When a motorcycle centre stand springs up, its leg tube strikes the underside of a steel bar. Please design the buffer between them.

The bar is 35 mm wide and 10 mm thick. It has two 6 mm holes, 24 mm apart across the bike, countersunk to 14 mm at 90° from the top. Paint may take 0.1 mm a side in the holes. The bike's frame lies flat on the bar, so nothing may stand above it.

The tube is 22 mm thick and its middle line is bent on a 56 mm radius. With the stand up, the plane of this bend lies only 19° off the bar's underside, so both sides curve away mainly rearward: 22 mm out from the middle, the tube has dropped only about 1.5 mm. It should rest 5 to 6 mm below the bar, pressing with 120 N. The blow is estimated at 2.5 J and must not bring steel to steel. Chain oil and water reach the part. Volume: 2,000 a year, fitted without tools.

Chain oil decides the rubber: NBR, at 90 Shore A so that a thin pad can take the blow. The pad is 14 × 44 × 6 mm with 2 mm corners. Its length runs across the bike, so the curved tube finds more rubber as it sinks in. At rest the tube lies about 0.6 mm deep. The blow should squeeze the pad by about 2.5 mm, an estimate still to be tested.

Two pegs snap into the bar. Their 5.6 mm necks pass a painted hole of 5.8 mm. Each barb is 7.4 mm wide, tapers to 4.5 mm for entry, and opens out in the countersink. The pegs end 9.5 mm up, 0.5 mm below the bar's top.

Pad and pegs are compression moulded in one piece. The mould parts through the middle of both pegs, so the barbs are no undercut.

CAD program (OpenSCAD, mm):

```openscad
// Bumper. A pad below z = 0, and its pegs.

$fn = 96;

bumper_length = 14;
bumper_width = 44;
bumper_thick = 6;
bumper_corner = 2;
peg_span = 24;
peg_d = 5.6;
peg_length = 7;
barb_d = 7.4;
barb_tip = 4.5;
barb_length = 2.5;
eps = 0.01;

module pad() {
    translate([0, 0, -bumper_thick])
        linear_extrude(bumper_thick)
            offset(r = bumper_corner)
                offset(delta = -bumper_corner)
                    square([bumper_length, bumper_width], center = true);
}

// half profile of a peg and its barb, revolved about the peg's axis;
// its foot sinks into the pad by eps
module peg() {
    rotate_extrude()
        polygon([
            [0, -eps],
            [peg_d / 2, -eps],
            [peg_d / 2, peg_length],
            [barb_d / 2, peg_length],
            [barb_tip / 2, peg_length + barb_length],
            [0, peg_length + barb_length]
        ]);
}

union() {
    pad();
    for (side = [-1, 1])
        translate([0, side * peg_span / 2, 0])
            peg();
}
```
